A robot arm stands on a hollow pedestal, closed by four walls. Design the wall.

- Heights are from the floor. The floor plate's top is at 20 mm. The plate is 1,060 mm square and has an 800 mm square opening in its middle.
- The top plate's underside is at 777 mm. It is 650 mm square, on the same centre line, and has a 380 mm round hole in its middle.
- The wall joins both plates and its two neighbours permanently. Leave room for a seam outside it, under the top plate.
- The pedestal carries 13 kN of arm and payload. In a rare overrun it also takes a tilting moment of about 72 kN m, from any direction.
- The hall is damp and is washed down.
- 1,200 walls are needed a year.

The floor plate offers a frame 130 mm wide and the top plate is much smaller, so the wall leans in by 10° and tapers from 896 to 630 mm over a slope of 767 mm. At the top it stays about 6 mm inside the plate's edge, which leaves a ledge for the fillet weld.

I laser-cut it from 8 mm S235, which welds well, and have the pedestal hot-dip galvanised after welding. Across the diagonal, the overrun bends the narrow top with 72,000,000 / (0.94 × 630² × 8) = 24 MPa. A plate this wide and thin buckles at about 120 MPa there, so 8 mm is enough.

The outline is lopsided: one edge runs 8 mm further out and covers the next wall's edge, while the other stops 0.15 mm short of its neighbour at the inner face. As both walls lean, the square-cut edge gains 8 × sin 10° × tan 10° = 0.24 mm toward the outside, where the plates as drawn overlap by 0.09 mm. That is less than the laser's tolerance, and the fitter lets them touch there. Four identical plates then close the square, and each corner offers a seam.

The model, in CadQuery:

```python
"""Riser side: one wall of the pedestal, drawn lying flat. x = 0 is the pedestal's centre line, y runs up the slope from the floor plate's top, and z points outward."""

import math
import cadquery as cq

RISER_HEIGHT = 800
FLOOR_THICK = 20
TOP_PLATE = 650
TOP_THICK = 23
RISER_WALL, RISER_LEAN = 8, 10

lean = math.radians(RISER_LEAN)
RISER_SLOPE = (RISER_HEIGHT - TOP_THICK - FLOOR_THICK - RISER_WALL * math.sin(lean)) / math.cos(lean)
RISER_NECK = TOP_PLATE / 2 - RISER_WALL - 6
RISER_FOOT = RISER_NECK + RISER_SLOPE * math.sin(lean)

plate = (
    cq.Workplane("XY")
    .polyline([
        (0.15 - RISER_FOOT, 0),
        (RISER_FOOT + RISER_WALL, 0),
        (RISER_NECK + RISER_WALL, RISER_SLOPE),
        (0.15 - RISER_NECK, RISER_SLOPE),
    ])
    .close()
    .extrude(RISER_WALL)
)

result = plate
```
